A plastic tray with four food boxes rides on two pillars beside a cooking robot's pan. This part sits on the pillars and locates the tray, which the cook lifts off for washing.

Datum: tray centre; x across, y along the tray, mm.

- Pillars: 10 in diameter, M4 threads in their tops, at x −20, y ±30. The part must be adjustable by 1.5 each way along x, to set the gap between boxes and a gripper.
- The tray has two 10 mm pegs underneath at x 0, y ±90. It grows along y in hot water.
- It rests on two ribs along y, at x ±35.
- Its hollow underside gives 136 × 295 of room and 4.5 of height above the pillars' tops, screw heads included.
- Load 30 N, spread along the tray.
- Splashes of sauce. 600 a year.

Sauce and washing-up ask for stainless, and the shape is flat, so it is laser-cut from 304 with no bends. With 4.5 mm of height the sheet can be 2 mm thick and still leave 2.5 mm, enough for M4 button heads of 2.2 mm.

At 84 × 210 mm it fits inside the tray's underside, reaches under both ribs and takes in both pegs. Two windows of 36 × 64 mm remove about 70 g. Beside them 48 mm of width remains, or 40 mm at a pillar's slot. Half the load, 15 N centred some 45 mm beyond a pillar, bends that section with 675/27 = 25 MPa.

The pillar holes are slots along x, with 1.5 mm each way for setting the gap. One peg gets a round 10.2 mm hole and fixes the tray. The other gets a slot with 1 mm more each way along y, so the plastic can grow.

The model, in FreeCAD:

```python
"""Tray plate."""

import FreeCAD as App
import Part
from FreeCAD import Vector

THICK = 2
M4_CLEAR = 4.5
TRAY_PEGS = [(0, -90), (0, 90)]
PEG_D = 10
PILLAR_X = -20
PILLAR_Y = 30
PILLARS = [(PILLAR_X, -PILLAR_Y), (PILLAR_X, PILLAR_Y)]
GAP_SET = 1.5


def rectangle(u0, u1, v0, v1, r):
    """A plate with its upright edges rounded."""
    box = Part.makeBox(u1 - u0, v1 - v0, THICK, Vector(u0, v0, 0))
    upright = [e for e in box.Edges if abs(e.CenterOfMass.z - THICK / 2) < 1e-6]
    return box.makeFillet(r, upright)


def oblong(d, at, u=0.0, v=0.0):
    """A hole drawn out by u or v each way."""
    centre = Vector(at[0], at[1], 0)
    along = Vector(u, v, 0)
    tip = along * (d / 2 / along.Length)
    side = Vector(-tip.y, tip.x, 0)
    a, b = centre + along, centre - along
    wire = Part.Wire([
        Part.Arc(a - side, a + tip, a + side).toShape(),
        Part.makeLine(a + side, b + side),
        Part.Arc(b + side, b - tip, b - side).toShape(),
        Part.makeLine(b - side, a - side),
    ])
    return Part.Face(wire).extrude(Vector(0, 0, THICK))


part = rectangle(-42, 42, -105, 105, 8)
cuts = [rectangle(-10, 26, v0, v1, 6) for v0, v1 in ((-72, -8), (8, 72))]
cuts += [oblong(M4_CLEAR, place, u=GAP_SET) for place in PILLARS]
cuts.append(Part.makeCylinder((PEG_D + 0.2) / 2, THICK, Vector(*TRAY_PEGS[0], 0)))
cuts.append(oblong(PEG_D + 0.2, TRAY_PEGS[1], v=1))  # the plastic tray may grow along it

result = part.cut(cuts)
Part.show(result)
```
